Carry four planets and pass their torque, 934 N m at peak, into a hollow shaft. z runs back from the part's front end.

- Shaft: a female spline over the first 20 mm, module 1.5, 36 involute teeth with a 20° pressure angle, 56 mm major diameter, then a 57 mm bore. It must centre the carrier without play.
- A bearing's inner ring ends at z = 48, with a flat face from 88 to 103 mm. An M16 screw pulls the carrier against it with 80 kN, into a thread that starts 6 mm ahead of the front end.
- Planets: 39 mm over the tips, on 18 mm pins at 36 mm radius. With washers and end play they need 24 mm, from z = 58.
- Sun: 39 mm over the tips, from z = 58.4 back; it must not drift forward.
- The ring gear's tips lie on 105 mm, and the next rotor starts at z = 88.9.

The planets must share their load evenly. It runs in oil; we build 1,500 a year.

One piece of 42CrMo4 keeps both cheeks in line: it is turned from bar, and four windows are milled into a 102 mm cage. The windows are 45 mm wide, 3 mm clear of each planet, and leave four posts between the cheeks.

The pin holes are fine-bored in line to 17.97 mm, within a position of 0.018 mm, so that the planets share load. They end on a floor 8 mm deep in the front cheek, with a vent, so each pin has a stop.

The spline is hobbed, and its tips are ground to 56.04 mm for a tight, centred fit. Behind it a 49 mm neck lets the hob run out. Its weakest section, round the screw head's 26 mm recess, sees 44 MPa of shear at peak. The floor of the 42 mm centre bore, at z = 57, stops the sun.

The model, in CadQuery:

```python
"""Output carrier."""

import math
import cadquery as cq


def radius(size):
    """The edge of a corner that is rounded; a plain number is a chamfer."""
    return -size


M16_D, M16_CLEARANCE = 16, 17.5
BREAK = 0.5
LEAD = 1
ROOT = radius(0.5)  # turned inside corner
PIN_GRIP = 0.03  # off the hole for a planet pin, S7: the pin is the needles' raceway and keeps its size
PRESSURE_ANGLE, ROOT_BLEND = 20, 0.38  # DIN 867; the fillet at a tooth's root, in modules
OUTPUT_NEEDLE_BORE = 18  # DIN 5405 needle cage K18x24x20: 26 kN static, against 6.5 kN at peak force
SUN_TEETH, PLANET_TEETH = 24, 24
PIN_SEAT = 8
PIN_VENT_D = 6
OUTPUT_MODULE, OUTPUT_PLANETS, OUTPUT_FACE = 1.5, 4, 24
WINDOW_W, WINDOW_R, WINDOW_FLOOR = 45, 5.5, 14
BACK_CHEEK = 6
ORBIT = OUTPUT_MODULE * (SUN_TEETH + PLANET_TEETH) / 2
PIN_L = PIN_SEAT + OUTPUT_FACE + BACK_CHEEK
PIN_HOLE = OUTPUT_NEEDLE_BORE - PIN_GRIP

SHAFT_SPLINE_MODULE, SHAFT_SPLINE_TEETH = 1.5, 36  # involute teeth, topped, without play on the flanks
SHAFT_SPLINE_D = 56
SHAFT_SPLINE_GRIP = 0.04
SHAFT_SPLINE_L = 20
STUB_L = 48
STUB_NECK_D = 49
STUB_NECK_R = 2
CAGE_D, CAGE_FRONT = 102, 10
WINDOW_Z = STUB_L + CAGE_FRONT
CARRIER_L = WINDOW_Z + OUTPUT_FACE + BACK_CHEEK
CARRIER_BORE, CARRIER_FLOOR_Z = 42, WINDOW_Z - 1  # its floor keeps the sun in its spline
TIE_SINK_D, TIE_SEAT_Z = 26, CARRIER_FLOOR_Z - M16_D - 1
CARRIER_OUTSIDE = [(SHAFT_SPLINE_D + SHAFT_SPLINE_GRIP, 0, LEAD), (SHAFT_SPLINE_D + SHAFT_SPLINE_GRIP, SHAFT_SPLINE_L), (STUB_NECK_D, SHAFT_SPLINE_L, radius(STUB_NECK_R)),
                   (STUB_NECK_D, STUB_L, radius(STUB_NECK_R)), (CAGE_D, STUB_L, BREAK), (CAGE_D, CARRIER_L, LEAD)]
CARRIER_INSIDE = [(M16_CLEARANCE, 0), (M16_CLEARANCE, TIE_SEAT_Z), (TIE_SINK_D, TIE_SEAT_Z, ROOT), (TIE_SINK_D, CARRIER_FLOOR_Z, BREAK),
                  (CARRIER_BORE, CARRIER_FLOOR_Z, ROOT), (CARRIER_BORE, CARRIER_L, BREAK)]


def polar(r, degrees):
    return r * math.cos(math.radians(degrees)), r * math.sin(math.radians(degrees))


def bolt_circle(d, count, start=0):
    return [polar(d / 2, start + 360 * k / count) for k in range(count)]


def half_section(outside, inside):
    """The profile of a turned piece, with its chamfers and radii; it starts at the first, plain corner inside."""
    corners = [inside[0], *outside, *reversed(inside[1:])]
    points = [cq.Vector(d / 2, z) for d, z, *_ in corners]
    section = cq.Workplane("XZ").moveTo(points[0].x, points[0].y)
    for k in range(1, len(corners)):
        point = points[k]
        if len(corners[k]) == 2:
            section = section.lineTo(point.x, point.y)
            continue
        edge = corners[k][2]
        before = point + (points[k - 1] - point).normalized() * abs(edge)
        after = point + (points[(k + 1) % len(points)] - point).normalized() * abs(edge)
        section = section.lineTo(before.x, before.y)
        if edge > 0:
            section = section.lineTo(after.x, after.y)
        else:
            section = section.tangentArcPoint((after.x, after.y), relative=False)
    return section.close()


def flank(module, teeth, addendum, dedendum, steps=4):
    """An involute from root to tip, as (radius, degrees from the middle of the tooth)."""
    r, normal = module * teeth / 2, math.radians(PRESSURE_ANGLE)
    base = r * math.cos(normal)
    half = math.pi / 2 / teeth + math.tan(normal) - normal
    root, tip = r - module * dedendum, r + module * addendum
    first, last = (math.sqrt((max(x, base) / base) ** 2 - 1) for x in (root, tip))
    rolls = [math.sqrt(first**2 + (last**2 - first**2) * k / steps) for k in range(steps + 1)]
    return root, [(base * math.hypot(1, t), math.degrees(half - t + math.atan(t))) for t in rolls]


def root_blend(start, corner, end, weight=0.55):
    """The poles of the fillet at a tooth's root; a higher weight draws it closer to the corner."""
    pull = 4 * weight / (3 * (1 + weight))
    near_start, near_end = (tuple(a + pull * (c - a) for a, c in zip(p, corner)) for p in (start, end))
    return [start, near_start, near_end, end]


def gear_outline(workplane, module, teeth, addendum=1.1, dedendum=1.25):
    """All teeth of a wheel, one of them on +x; they stand a little past the blank, whose turned rim gives the tips."""
    root, side = flank(module, teeth, addendum, dedendum)
    step, foot, tip = 360 / teeth, side[0][1], side[-1][0]
    toe = foot + math.degrees(ROOT_BLEND * module / root)
    outline = workplane.moveTo(*polar(root, -toe))
    for k in range(teeth):
        middle = k * step
        rise = [polar(r, middle - a) for r, a in side]
        fall = [polar(r, middle + a) for r, a in reversed(side)]
        outline = (
            outline.bezier(root_blend(polar(root, middle - toe), polar(root, middle - foot), rise[0]))
            .spline(rise)
            .threePointArc(polar(tip, middle), fall[0])
            .spline(fall)
            .bezier(root_blend(fall[-1], polar(root, middle + foot), polar(root, middle + toe)))
            .threePointArc(polar(root, middle + step / 2), polar(root, middle + step - toe))
        )
    return outline.close()


def pin_bore():
    """A planet pin's hole down from z = 0: lead-in, seat, floor and vent."""
    d, floor = PIN_HOLE, -PIN_L
    return (
        cq.Workplane("XZ")
        .polyline([(0, 0), (d / 2 + BREAK, 0), (d / 2, -BREAK), (d / 2, floor), (PIN_VENT_D / 2, floor), (PIN_VENT_D / 2, floor - PIN_SEAT / 2), (0, floor - PIN_SEAT / 2)])
        .close()
        .revolve(360, (0, 0, 0), (0, 1, 0))
    )


def window():
    """The window for the planet on +x, from its floor outwards."""
    return (
        cq.Workplane()
        .box(CAGE_D / 2, WINDOW_W, OUTPUT_FACE, centered=(False, True, False))
        .edges("|X")
        .fillet(WINDOW_R)
        .translate((WINDOW_FLOOR, 0, WINDOW_Z))
    )


carrier = half_section(CARRIER_OUTSIDE, CARRIER_INSIDE).revolve(360, (0, 0, 0), (0, 1, 0))
for k in range(OUTPUT_PLANETS):
    carrier = carrier.cut(window().rotate((0, 0, 0), (0, 0, 1), 360 * k / OUTPUT_PLANETS))
for x, y in bolt_circle(2 * ORBIT, OUTPUT_PLANETS):
    carrier = carrier.cut(pin_bore().translate((x, y, CARRIER_L)))

# the gaps of the spline
gaps = gear_outline(cq.Workplane().circle(CAGE_D / 2), SHAFT_SPLINE_MODULE, SHAFT_SPLINE_TEETH).extrude(SHAFT_SPLINE_L + 1)
carrier = carrier.cut(gaps, clean=False)

result = carrier
```
